The back of our thermocycler carries two fans inside and an air duct outside. Design the panel between them; fingers must not reach the blades.

Heights z are from the robot's deck, y from the module's centreline.

- Fans: 60 mm square, 80 g each, centred at y = ±31, z = 54.5, with M3 screws on a 50 mm square. Their blades start 8 mm in from the panel.
- Duct: about 0.1 kg, 150 mm wide and 68 high, centred at z = 54.5. Its outer end, 78 mm from the panel, has 8 mm slots. Its M3 screws come in at y = ±78.3 and may run on into clearance holes behind.
- Side panels: M3 threads at y = ±78, z = 16 and 96, in faces set 3 mm inside the body's rear edge. The side skins begin at y = ±82, and their top corners curve away from z = 103 with 10 mm radius.
- The floor's top is at z = 8 and the underside of the module's own deck at z = 110.5.

The air is up to 34 K warmer than the room. The outside is wiped with ethanol and bleach. Make 1,000 a year.

Fans, duct and side panels meet this part on two parallel planes 3 mm apart, so a flat 3 mm sheet fills the space and ends flush with the body. It is laser-cut from aluminium 5052-H32, drilled, tapped and powder coated.

The laser cuts the finger guards in the same pass, which saves separate ones. Each fan has a 57 mm opening crossed by six bars, 3 mm wide at 8.5 mm pitch. That leaves gaps of 5.5 mm, and 5.75 mm at the top and bottom, while about 66% of the opening stays free for air.

The pitch keeps fingers safe with the duct off too. The blades lie 11 mm behind the panel's outer face; by ISO 13857 that is enough for slots up to 6 mm, which need 10 mm. Bars at 8 mm pitch would leave 7 mm at the top and bottom, and such gaps need 20 mm.

The duct's screws find six turns of M3 thread in the 3 mm sheet. The fans' screws pass through plain 3.4 mm holes. Four countersunk screws hold the panel to the sides.

The sheet is 163.6 mm wide, 0.2 mm clear of each skin. Above z = 103 it steps in to 151.4 mm, because square corners would show past the rounded side panels.

The part in FreeCAD (millimetres):

```python
"""Rear panel."""

import FreeCAD as App
import Part
from FreeCAD import Vector

RIGHT, LEFT = -1, 1
SIDES = (RIGHT, LEFT)
SHEET = 2.5
CLEAR = {3: 3.4, 4: 4.5}
REAR = 117.5
BOTTOM = 5
TOP = 113
FLOOR_TOP, UNDER_DECK, INSIDE_REAR = BOTTOM + 3, TOP - SHEET, REAR - 3
SKIN_Y = 82
EAR_Y = 76
RAIL_Y = 78
PANEL_Y = SKIN_Y - 0.2
DUCT_Z = 54.5
FAN = 60
FAN_Y = 31
FAN_PITCH = 50
FORE = Vector(-1, 0, 0)


def sunk(at, way, size, depth):
    """Clearance hole with the seat of an ISO 10642 head."""
    d, sink = CLEAR[size], 2.24 * size
    seat = Part.makeCone(sink / 2, d / 2, (sink - d) / 2, at, way)
    return rod(d, depth, at, way).fuse(seat)


REAR_SCREWS = [(s * RAIL_Y, z) for z in (16, 96) for s in SIDES]
DUCT_SCREW_Y = 78.3
FAN_SCREWS = [(s * FAN_Y + j * FAN_PITCH / 2, DUCT_Z + k * FAN_PITCH / 2) for s in SIDES for j in SIDES for k in SIDES]


def both(half, middle=0):
    return middle - half, middle + half


def rect(u, v):
    """A rectangle between limits in y and z, as thick as the panel."""
    return Part.makeBox(REAR - INSIDE_REAR, u[1] - u[0], v[1] - v[0], Vector(INSIDE_REAR, u[0], v[0]))


def rod(d, length, at, way):
    return Part.makeCylinder(d / 2, length, at, way)


panel = rect(both(PANEL_Y), (FLOOR_TOP + 0.2, 103))
panel = panel.fuse(rect(both(EAR_Y - 0.3), (100, UNDER_DECK))).removeSplitter()

for s in SIDES:
    opening = rod(FAN - 3, REAR - INSIDE_REAR, Vector(REAR, s * FAN_Y, DUCT_Z), FORE)
    # finger guards: every gap stays under 6 mm
    guards = [rect(both(FAN / 2 - 1, s * FAN_Y), both(1.5, DUCT_Z - 21.25 + 8.5 * i)) for i in range(6)]
    panel = panel.cut(opening.cut(guards))

REAR_HOLES = ([sunk(Vector(REAR, *p), FORE, 3, 4) for p in REAR_SCREWS]
              + [rod(CLEAR[3], 4, Vector(REAR, *p), FORE) for p in FAN_SCREWS]
              + [rod(3, 4.5, Vector(REAR, s * DUCT_SCREW_Y, DUCT_Z), FORE) for s in SIDES])

result = panel.cut(REAR_HOLES).removeSplitter()
Part.show(result)
```
